The height of a hanging brush frame is set by hand with a crank. This screw hangs in the cap of a vertical sleeve and lifts a square arm inside it. Heights are from the cap's underside.

- Cap: 6 mm thick, bore 10.2 mm. A 2 mm washer and the crank's hub sit on top. The hub is 18 mm high, bore 10 mm, with a 4 mm cross pin 6 mm above its base.
- Nut: a brass barrel, 18 mm in diameter, lies across the arm and is tapped to suit. Its centre travels from −20 to −279.
- A stop collar, 12 mm long and held by a 4 mm cross pin, must catch the nut at its lowest point.
- The arm's bore is 19 mm square.
- Load: up to 380 N, always downward. It must stay put when the crank is released.
- Outdoors and wet, greased. Yearly quantity: 60.

The load must hold without a brake, so the thread has to lock itself. M12 × 1.75 has a lead angle of 2.9 degrees, far below the friction angle of greased stainless on brass. It also leaves 3 mm of brass on each side in the 18 mm barrel.

I make it from 304 rod, threaded, with one end turned down. The journal is 9.96 mm in diameter and rises 26 mm, level with the top of the crank's hub. Its shoulder sits 0.8 mm below the cap, so the screw can't bind; the load always takes up that play.

The thread runs from −6 to −300. The collar's cross hole is at −294, which puts the collar's top at −288, where the nut's lower edge arrives. The crank's hole is at +14.

The weakest section is the journal at its 4 mm hole: 380 N / 38 mm² = 10 MPa.

The part in build123d (millimetres):

```python
"""Upper jack screw."""

from build123d import *

LIGHT = (20, 20, 2)
GUTTER = 2000
DISC_T = 12
SHAFT_D, SHAFT_PLAY, AXLE_L = 25, 0.02, 170
HUB_D = 45
HUB_FLANGE_D = 90
HUB_FLANGE = 8
HUB_END = 44
TOOTH_W = 7.2
SPROCKET_L = 28
CHAIN_V = 31
REEL_HUB_D = 80
REEL_HUB_L = 40
RING_D = 50
RING_SPAN = (-30, 24)
CORE_D = 70
CORE_WALL = 3
PLUG_L = 40
STUB_LENGTH = 95
PLUG_RIM_D, PLUG_RIM, STUB_TIGHT = 66, 3, 0.05
BOSS_D = 22
BOSS_L = 14
JACK_D, JACK_PITCH, JACK_TURNS = 12, 1.75, {"upper": (-68, 80), "lower": (-21, 36)}  # for roofs of 20 to 26 degrees
JOURNAL_D = 10
JACK_PLAY = 0.8
JACK_PIN = 4
JACK_END = 6
JACK_NUT_D, JACK_NUT_L, JACK_NUT_AT, JACK_NUT_TIGHT = 18, 24, 20, 0.05
JACK_CAP = 6
THRUST_T = 2
CRANK_HUB = 18
JOINT_LOW_Y = 1755
YOKE_SEAT = 29
SLEEVE_D = 38
SLEEVE_L = 60
SLEEVE_SOCKET = 10
CARDAN_D, CARDAN_WALL, STUB_SEAT, STUB_RIM, STUB_SPIGOT = 32, 1.5, 34, 4, 15
X = Vector(1, 0, 0)
Z = Vector(0, 0, 1)
COUNTER_FROM, COUNTER_TO = JOINT_LOW_Y + YOKE_SEAT + 5 - GUTTER, AXLE_L / 2
ARM_RANGE = {arm: [count * JACK_PITCH for count in turns] for arm, turns in JACK_TURNS.items()}
CRANK_PIN_AT = JACK_CAP + THRUST_T + CRANK_HUB / 3
STOP_PIN_AT = {arm: down - up - JACK_NUT_AT - JACK_NUT_D / 2 - JACK_END for arm, (down, up) in ARM_RANGE.items()}
SPOKE = LIGHT[0]
SEAT_R, PLUG_R, LEAD = (SHAFT_D - SHAFT_PLAY) / 2, CORE_D / 2 - CORE_WALL - 0.2, 1
HUB_FROM, PILOT_R = SPROCKET_L - TOOTH_W / 2 - CHAIN_V, HUB_D / 2 - 0.05
STUB_R, SPIGOT_R, JOURNAL_R = (SHAFT_D + STUB_TIGHT) / 2, CARDAN_D / 2 - CARDAN_WALL - 0.1, JOURNAL_D / 2 - 0.02
STUB_END, JACK_TOP = STUB_SEAT + STUB_RIM + STUB_SPIGOT, JACK_CAP + THRUST_T + CRANK_HUB


def bar_outline(radius, start, end, edge=LEAD):
    return [(0, start), (radius - edge, start), (radius, start + edge), (radius, end - edge), (radius - edge, end), (0, end)]


PLUG = [(0, 0), (PLUG_RIM_D / 2, 0), (PLUG_RIM_D / 2, PLUG_RIM), (PLUG_R, PLUG_RIM), (PLUG_R, PLUG_L - LEAD), (PLUG_R - LEAD, PLUG_L), (0, PLUG_L)]
OUTLINES = {  # radius and length along the axis, from one end round the outside to the other
    "Axle": bar_outline(SEAT_R, -AXLE_L / 2, AXLE_L / 2),
    "Countershaft": bar_outline(SEAT_R, COUNTER_FROM, COUNTER_TO),
    "Wheel hub": [(0, HUB_FROM), (PILOT_R - LEAD, HUB_FROM), (PILOT_R, HUB_FROM + LEAD), (PILOT_R, DISC_T / 2), (HUB_FLANGE_D / 2, DISC_T / 2),
                  (HUB_FLANGE_D / 2, DISC_T / 2 + HUB_FLANGE),
                  (HUB_D / 2, DISC_T / 2 + HUB_FLANGE), (HUB_D / 2, HUB_END - LEAD), (HUB_D / 2 - LEAD, HUB_END), (0, HUB_END)],
    "Reel hub": [(0, -SPOKE / 2 - 4), (REEL_HUB_D / 2, -SPOKE / 2 - 4), (REEL_HUB_D / 2, SPOKE / 2 + 4), (HUB_D / 2, SPOKE / 2 + 4),
                 (HUB_D / 2, REEL_HUB_L - SPOKE / 2 - LEAD), (HUB_D / 2 - LEAD, REEL_HUB_L - SPOKE / 2), (0, REEL_HUB_L - SPOKE / 2)],
    "Drive plug": PLUG,
    "Stub plug": [(radius, -z) for radius, z in PLUG[::-1]],
    "Roller stub": bar_outline(STUB_R, -PLUG_L, 0)[:3] + [(STUB_R, 0), (SEAT_R, 0)] + bar_outline(SEAT_R, 0, STUB_LENGTH)[3:],
    "Cardan sleeve": bar_outline(SLEEVE_D / 2, 0, SLEEVE_L + SLEEVE_SOCKET),
    "Cardan stub": [*bar_outline(SEAT_R, 0, STUB_SEAT)[:3], (SEAT_R, STUB_SEAT), (CARDAN_D / 2, STUB_SEAT), (CARDAN_D / 2, STUB_SEAT + STUB_RIM),
                    (SPIGOT_R, STUB_SEAT + STUB_RIM), *bar_outline(SPIGOT_R, 0, STUB_END)[3:]],
    "Port ring": bar_outline(RING_D / 2, *RING_SPAN),
    "Jack nut": bar_outline((JACK_NUT_D + JACK_NUT_TIGHT) / 2, -JACK_NUT_L / 2, JACK_NUT_L / 2, 0.4),
    **{f"{arm.capitalize()} jack screw": [*bar_outline(JACK_D / 2, pin - JACK_END, 0)[:3], (JACK_D / 2, -JACK_PLAY), (JOURNAL_R, -JACK_PLAY),
                                          *bar_outline(JOURNAL_R, 0, JACK_TOP)[3:]] for arm, pin in STOP_PIN_AT.items()},
    "Clamp boss": [(0, 0), (BOSS_D / 2, 0), (BOSS_D / 2, BOSS_L - LEAD), (BOSS_D / 2 - LEAD, BOSS_L), (0, BOSS_L)],
}


def turned(name, bore=0):
    with BuildPart() as part:
        with BuildSketch(Plane.XZ):
            Polygon(*OUTLINES[name], align=None)
        revolve(axis=Axis.Z)
        if bore:
            Hole(bore / 2)
            chamfer([e for e in part.edges().filter_by(GeomType.CIRCLE) if abs(e.radius - bore / 2) < 0.01], 0.5)
    return part.part


def radial(d, start, length, z, toward):
    """A hole that runs from radius `start` toward the axis."""
    return Solid.make_cylinder(d / 2, length, Plane(toward * start + Z * z, z_dir=-toward))


arm = "upper"

with BuildPart() as screw:
    add(turned(f"{arm.capitalize()} jack screw"))
    add([radial(JACK_PIN, JACK_D, 2 * JACK_D, z, X) for z in (CRANK_PIN_AT, STOP_PIN_AT[arm])], mode=Mode.SUBTRACT)

result = screw.part
```
